Between the side wall of a washing robot and its track beam there is a gap of 8 mm, and in it a gearbox must be centred on the track's drive shaft and water kept away from the gearbox. Taking the shaft's axis and the wall's outer face as datum, the gearbox's 40 mm pilot stands 3 out of the wall; its four M5 screws cross the gap at ±40 along the beam and ±15 up, into the beam; a 25 x 35 x 4 lip seal runs on the 25 mm shaft, which begins 3.5 out; and two 5 mm dowels, pressed into the beam at ±30 along it, are there to locate the part. The beam is 50 high, the torque peaks at 17 N m, spray and grit come from the track side, and we need 400 a year.

Everything here depends on one axis, so pilot seat, seal seat and dowel hole are machined in one set-up. The blank is laser-cut from 8 mm 6061 plate, 96 x 50, which covers the four screws and stays within the beam's height. Anodising suits the wet.

The thickness is used up exactly: 3.3 for the pilot at 40 diameter, 4 for the seal at 35, and a 0.7 mm lip with a 30 bore that stops the seal and clears the shaft by 2.5. Both seats have a 0.4 lead-in, so that the seal's rubber isn't cut. The pilot's seat is 0.3 deeper than the pilot stands out. In a seat only 3 deep, a pilot 0.1 too long would meet the floor before the gearbox's flange meets the wall, and a seal 0.2 too wide would be pinched between pilot and lip. Together these two take up the whole 0.3, so the floors, 3.3 and 7.3 from the wall, may be cut up to 0.1 deeper but no shallower. At worst the lip is then 0.6, which is enough for a stop, as the press fit holds the seal.

Two round holes could bind on dowels whose distance varies. One dowel therefore gets a 5 mm hole, and the other a slot 8 x 5.05 that points at the first. It stops rotation and leaves the distance free. The gearbox screws pass through 5.5 holes and only clamp.

The lip seal guards only the shaft. Left dry, the face on the wall would let water creep along it to the pilot. When the part is fitted, that face is therefore bedded in neutral-cure sealant, all round the pilot seat and round the dowels and screws, and what squeezes into the seat is wiped out before the gearbox goes in. Taking the track off breaks this bed, and it must then be laid anew. The screw holes and the slot also run right through the part, and water can follow them from the beam's side, so screws and dowels are themselves set in sealant where they pass the wall.

CAD program (CadQuery, mm):

```python
"""Seal carrier. Pinned to the inner beam, it centres the gearbox and the seal on the drive shaft. The face on the side wall lies on z = 0 and is bedded in sealant; the track lies toward -z."""

import cadquery as cq

CLEAR = {3: 3.4, 4: 4.5, 5: 5.5, 6: 6.6, 8: 8.5}
TUB_Y = 174
BELT_Y = 239
BEAM_T = 12
BEAM_H = 50
BEAM_R = 8
BEAM_GAP = 90
BEAM_IN = BELT_Y - BEAM_GAP / 2
PAD_T = BEAM_IN - BEAM_T - TUB_Y
TRACK_PIN = (5, 22)
CARRIER_PINS = [(s * 30, 0) for s in (1, -1)]
PIN_SLOT = (8, 5.05)  # length, width: the carrier is pressed on its first dowel, and the second clocks it in a slot that points at the first
GEARBOX_SCREWS, GEARBOX_PILOT = [(a * 40, b * 15) for a in (1, -1) for b in (1, -1)], 40
GEARBOX_FLANGE, PILOT_ENTRY, SHAFT_SEAL = (96, 64, 8), 3, (25, 35, 4)  # the pilot reaches through the wall into the seal carrier


def holes(places, d, depth):
    """Plain holes, down from each place."""
    return cq.Workplane("XY").pushPoints(places).circle(d / 2).extrude(-depth)


def lead_in(d, top, size):
    """Profile points of the chamfered mouth of a bore."""
    return [(d / 2 + size, -top), (d / 2, -top - size)]


def hole_and_slot(pins):
    """The seats of two dowels that lie in line along x."""
    slot = cq.Workplane("XY").pushPoints(pins[1:]).slot2D(*PIN_SLOT).extrude(-PAD_T)
    return holes(pins[:1], TRACK_PIN[0], PAD_T).add(slot).combine()


PILOT_SEAT = PILOT_ENTRY + 0.3  # depth, with room for a pilot 0.1 too long and a seal 0.2 too wide; both floors +0.1/0
CARRIER_BORES = [(GEARBOX_PILOT, PILOT_SEAT), (SHAFT_SEAL[1], PILOT_SEAT + SHAFT_SEAL[2]), (30, PAD_T)]

(pilot_d, pilot_depth), (seal_d, seal_depth), (shaft_d, shaft_depth) = CARRIER_BORES
bores = (
    cq.Workplane("XZ")
    .polyline(
        [
            (0, 0),
            *lead_in(pilot_d, 0, 0.4),
            (pilot_d / 2, -pilot_depth),
            *lead_in(seal_d, PILOT_SEAT, 0.4),
            (seal_d / 2, -seal_depth),
            (shaft_d / 2, -seal_depth),
            (shaft_d / 2, -shaft_depth),
            (0, -shaft_depth),
        ]
    )
    .close()
    .revolve(360, (0, 0, 0), (0, 1, 0))
)

carrier = (
    cq.Workplane("XY")
    .rect(GEARBOX_FLANGE[0], BEAM_H)
    .extrude(-PAD_T)
    .edges("|Z")
    .fillet(BEAM_R)
    .cut(bores)
    .cut(holes(GEARBOX_SCREWS, CLEAR[5], PAD_T))
    .cut(hole_and_slot(CARRIER_PINS))
)

result = carrier
```
